At the tail of a duct robot, one piece has to join the tether to the hollow spindle that tows everything. Ten a year.

Datum is the rear face of a ball bearing on the spindle; its inner ring is 20 mm in bore and 22.2 outside. Your piece must clamp this ring forward without touching the outer one. Behind the face the spindle has an M20 x 1 thread from 2 to 10 mm, then a plain 18.6 mm end to 14 mm. Outside a radius of 30 mm, rotating brush arms and their posts need the space as far back as 38 mm.

Behind them your piece carries a legged guide ring, held by three M3 screws on a radius of 16 mm, and the tether's socket, which has an M16 x 1.5 thread 7 mm long and leads its cable forward through the spindle. The guide ring has a recess 40.4 mm across and 3 mm deep, which slips over your piece's rear end and centres it there. Two cords from the tether's grip are tied to it and may pull 750 N together. It must not unscrew as the brush turns.

All its main features are round and on one axis, so I turn it from 6061 aluminium.

It is 42 mm long, which puts its flange at 38 to 42 mm, behind the brush arms. The nose is 22.2 mm across, exactly the inner ring's size, so it clamps that ring alone. The M20 thread starts 3 mm in, behind a clear mouth, and engages for about 7 mm. The body round it is 25 mm: 750 N on that 2.5 mm wall is some 4 MPa.

An M2.5 set screw at 12 mm bears on the spindle's plain end, so it locks the anchor without harming the thread.

Behind the spindle a 19 mm bore leaves room for the cable, and the last 10 mm are threaded for the socket. The flange is 40 mm across with three tapped holes and two 4 mm eyes. The eyes first take a pin spanner, for tightening, and then the cords, at 375 N each. Square edges would chafe the loaded cords, so both ends of each eye are rounded to a radius of 1 mm. That leaves 2 mm of straight hole for the spanner's pins, and 1 mm of metal between the eye's mouth and the flange's rim.

The model, in CadQuery:

```python
"""Tether anchor. It screws on the spindle and clamps the inner rings of the brush's bearings; a set screw locks it. It holds the spider and the tether's socket."""

import cadquery as cq

BEARINGS = {"684": (4, 5.6, 9, 4), "686": (6, 8.2, 13, 5), "6704": (20, 22.2, 27, 4)}  # bore, inner ring, outside, width
SPINDLE_X = (-164, 43.5)
CARRIER_BACK_X = -150
ANCHOR_X, ANCHOR_L, ANCHOR_D, ANCHOR_FLANGE, ANCHOR_EYE_D, ANCHOR_EYE_R = CARRIER_BACK_X, 42, 25, (40, 4), 4, 16
SPINDLE_THREAD_D = 20
SPINDLE_PITCH = 1
SOCKET_D = 16

SPINDLE_PILOT_L = 4
SPINDLE_THREAD_L = 12
ANCHOR_STEP, ANCHOR_MOUTH, ANCHOR_NOSE_D = ANCHOR_L - 10, (SPINDLE_THREAD_D + 0.2, 3), BEARINGS["6704"][1]
ANCHOR_SCREW_Z = ANCHOR_X - SPINDLE_X[0] - SPINDLE_PILOT_L / 2
ANCHOR_EYES = [(0, side * ANCHOR_EYE_R) for side in (-1, 1)]
ANCHOR = [(0, 0), (ANCHOR_NOSE_D / 2, 0), (ANCHOR_NOSE_D / 2, 1), (ANCHOR_D / 2, 2.4), (ANCHOR_D / 2, ANCHOR_L - ANCHOR_FLANGE[1]), (ANCHOR_FLANGE[0] / 2, ANCHOR_L - ANCHOR_FLANGE[1]),
          (ANCHOR_FLANGE[0] / 2, ANCHOR_L), (0, ANCHOR_L)]

flange = cq.Workplane("XY", origin=(0, 0, ANCHOR_L - ANCHOR_FLANGE[1]))

anchor = (
    cq.Workplane("XZ")
    .polyline(ANCHOR)
    .close()
    .revolve(360, (0, 0, 0), (0, 1, 0))
    .cut(cq.Workplane("XY").circle(ANCHOR_MOUTH[0] / 2).extrude(ANCHOR_MOUTH[1]))
    .cut(cq.Workplane("XY").circle(SPINDLE_THREAD_D / 2).extrude(SPINDLE_THREAD_L))  # M20 x 1
    .cut(cq.Workplane("XY").circle((SPINDLE_THREAD_D - SPINDLE_PITCH) / 2).extrude(ANCHOR_STEP))
    .cut(cq.Workplane("XY", origin=(0, 0, ANCHOR_STEP)).circle(SOCKET_D / 2).extrude(ANCHOR_L - ANCHOR_STEP))  # M16 x 1.5
    .cut(cq.Workplane("YZ", origin=(0, 0, ANCHOR_SCREW_Z)).circle(2.5 / 2).extrude(ANCHOR_D))
    .cut(flange.pushPoints(ANCHOR_EYES).circle(ANCHOR_EYE_D / 2).extrude(ANCHOR_FLANGE[1]))  # for a pin spanner, and then for the cords of the tether's grip
    .edges("%CIRCLE")
    .filter(lambda e: abs(e.radius() - ANCHOR_EYE_D / 2) < 0.01)
    .fillet(1)  # both ends of each eye, so that they don't chafe the cords
    .cut(flange.polarArray(ANCHOR_EYE_R, 0, 360, 3).circle(3 / 2).extrude(ANCHOR_FLANGE[1]))
)

result = anchor
```
